A toothed belt turns the main brush of a robot vacuum cleaner. This is the large pulley, which also supports the brush's driven end.

Datum: the belt case's inner face; z runs outboard along the axis, in mm.

- Belt: 1.5 pitch, 4 wide, its middle at z 7. The motor's pulley has 12 teeth and a flange on the inboard side. The ratio is 4 to 1.
- Inner bearing: 10 × 19 × 5, from z −1 to 4.
- Outer bearing: 4 × 9 × 4, from z 10.8 to 14.8.
- Brush: a peg 5 square comes in from inboard and ends at z 2.7. The owner pulls it out and pushes it back in.
- Load: 0.03 N m at 1,400 rpm, and 0.13 N m when the brush jams.
- Dust gets in, and there is no lubrication.
- 300,000 a year.

Four to one with a 12-tooth partner means 48 teeth. The pitch radius is 48 × 1.5/2π = 11.5 mm, so a jam puts 130/11.5 = 11.3 N on the belt. Moulded acetal carries that dry, and joins teeth, journals and socket in one piece.

The toothed rim is 4.7 mm wide for the 4 mm belt. It has a flange on the outboard side only. The motor's pulley guides the other edge, so the mould needs no slide for a second flange.

The brush's socket lies inside the 10 mm journal, right under the inner bearing, where the brush's load is carried without overhang. It is 5.2 mm square, so the peg slips in with 0.1 mm on each side, and 1.3 mm of wall is left at its corners. A 4 mm stub runs in the outer bearing. A ring-shaped recess thins the wheel to a 2 mm web, so the rim doesn't sink as it cools.

The part in build123d (millimetres):

```python
"""Roller pulley. Toothed rim, a journal with the roller's square socket, and a stub for the outer bearing."""

import math
from build123d import *

DRAFT = 1
SHAFT_D = 4
ROLLER_TURN = 50
PEG_X = (79.5, 85)
PEG = 5
BELT_PITCH = 1.5
BELT_W = 4
LARGE_PULLEY = 48
BELT_ANGLE = 40
BELT_X, BELT_H, BELT_Z = 82.3, 12.4, 7  # the case's inner face, its depth, the belt's middle
CUT = Mode.SUBTRACT
ARC = "arc"  # marks the middle point of an arc in an outline


def level(z):
    return Plane.XY.offset(z)


def polar(r, angle, about=(0, 0)):
    return about[0] + r * math.cos(math.radians(angle)), about[1] + r * math.sin(math.radians(angle))


def outline(points):
    """A flat face through the points; (x, y, ARC) is the middle of an arc, and (x, y, radius) a rounded corner."""
    edges, ring = [], [*points, points[0]]
    for k, (a, b) in enumerate(zip(ring, ring[1:])):
        if ARC in b:
            edges.append(Edge.make_three_point_arc(a[:2], b[:2], ring[k + 2][:2]))
        elif ARC not in a:
            edges.append(Edge.make_line(a[:2], b[:2]))
    face = Face(Wire(edges))
    for x, y, r in [point for point in points if ARC not in point and any(point[2:])]:
        face = face.fillet_2d(r, [face.vertices().sort_by_distance((x, y))[0]])
    return face if face.normal_at().Z > 0 else -face


def edges_at(shape, z):
    return [edge for edge in shape.edges() if all(abs((edge @ t).Z - z) < 0.001 for t in (0, 0.5, 1))]


def blended(solid, ease=None, foot=None):
    """ease: (z, radius) rounds the solid's edges at that height. foot: (z, radius) runs a fillet round it where it meets a floor or roof there."""
    if ease:
        solid = solid.fillet(ease[1], edges_at(solid, ease[0]))
    if foot:
        (z, r), middle = foot, solid.bounding_box().center()
        floor = Solid.make_cylinder(300, 80, Plane((middle.X, middle.Y, z), z_dir=(0, 0, z - middle.Z)))
        both = solid.fuse(floor).solid()
        solid = solid.fuse(both.fillet(r, [edge for edge in edges_at(both, z) if edge.length < 1000]).cut(floor))
    return solid


def pull(amount, draft=DRAFT, mode=Mode.ADD, sketch=None, **blends):
    """Extrudes the sketch along z; its sides lean in by the draft, or out if that is negative."""
    solids = []
    for prism in extrude(sketch, amount, dir=(0, 0, 1), mode=Mode.PRIVATE).solids():
        box = prism.bounding_box()
        base = Plane((0, 0, box.min.Z if amount > 0 else box.max.Z), z_dir=(0, 0, amount))
        solids.append(prism.draft([f for f in prism.faces() if abs(f.normal_at().Z) < 0.5], base, draft) if draft else prism)
    add([blended(solid, **blends) for solid in solids], mode=mode)


def pad(xs, ys, z0, z1, r=0, draft=DRAFT, mode=Mode.ADD, **blends):
    """A drafted block that has these sizes at z0."""
    with BuildSketch(level(z0)) as plan:
        with Locations((sum(xs) / 2, sum(ys) / 2)):
            Rectangle(abs(xs[1] - xs[0]), abs(ys[1] - ys[0]))
        if r:
            fillet(plan.vertices(), r)
    pull(z1 - z0, draft, mode, plan.sketch, **blends)


def pins(points, d, z0, z1, draft=0, mode=Mode.ADD, **blends):
    """Round bosses or holes that have this diameter at z0."""
    h, planes = abs(z1 - z0), [Plane((x, y, z0), x_dir=(0.6, 0.8, 0), z_dir=(0, 0, z1 - z0)) for x, y in points]
    add([blended(Solid.make_cone(d / 2, d / 2 - h * math.tan(math.radians(draft)), h, p) if draft else Solid.make_cylinder(d / 2, h, p), **blends) for p in planes], mode=mode)


def turned(points, arc=360, middle=90, mode=Mode.ADD):
    """Revolves an outline of (radius, z) about z, over an arc that is centred on the direction middle."""
    add(revolve(Plane.XZ.rotated((0, 0, middle - arc / 2)) * outline(points), Axis.Z, arc, mode=Mode.PRIVATE), mode=mode)


BELT_LINE = 0.25  # the cords lie this far outside the pulley


def pulley_teeth(count):
    r, half = count * BELT_PITCH / (2 * math.pi) - BELT_LINE, 360 / count * 0.31
    points = []
    for k in range(count):
        at = k * 360 / count
        points += [polar(r, at - half), (*polar(r - 0.6, at), ARC), polar(r, at + half)]
    return outline(points)


low, high = BELT_Z - BELT_W / 2 - 0.4, BELT_Z + BELT_W / 2 + 0.3
with BuildPart() as pulley:
    extrude(pulley_teeth(LARGE_PULLEY).moved(Pos(Z=low)), high - low)
    pins([(0, 0)], 24.4, high, high + 1)
    pins([(0, 0)], 12.4, 4, low)
    pins([(0, 0)], 10.02, -2, 4)
    turned([(4, high + 1), (4.1, low + 2), (9, low + 2), (9.1, high + 1)], mode=CUT)
    pins([(0, 0)], 5.4, high, BELT_H - 1.6)
    pins([(0, 0)], SHAFT_D + 0.02, high, BELT_H + 2.4)
    with Locations(Rot(0, 0, 45 + ROLLER_TURN - BELT_ANGLE)):
        pad((-PEG / 2 - 0.1, PEG / 2 + 0.1), (-PEG / 2 - 0.1, PEG / 2 + 0.1), -2, PEG_X[1] - BELT_X + 0.5, draft=0, mode=CUT)
    pins([(0, 0)], 3, 3, high - 1, DRAFT, CUT)

result = pulley.part
```
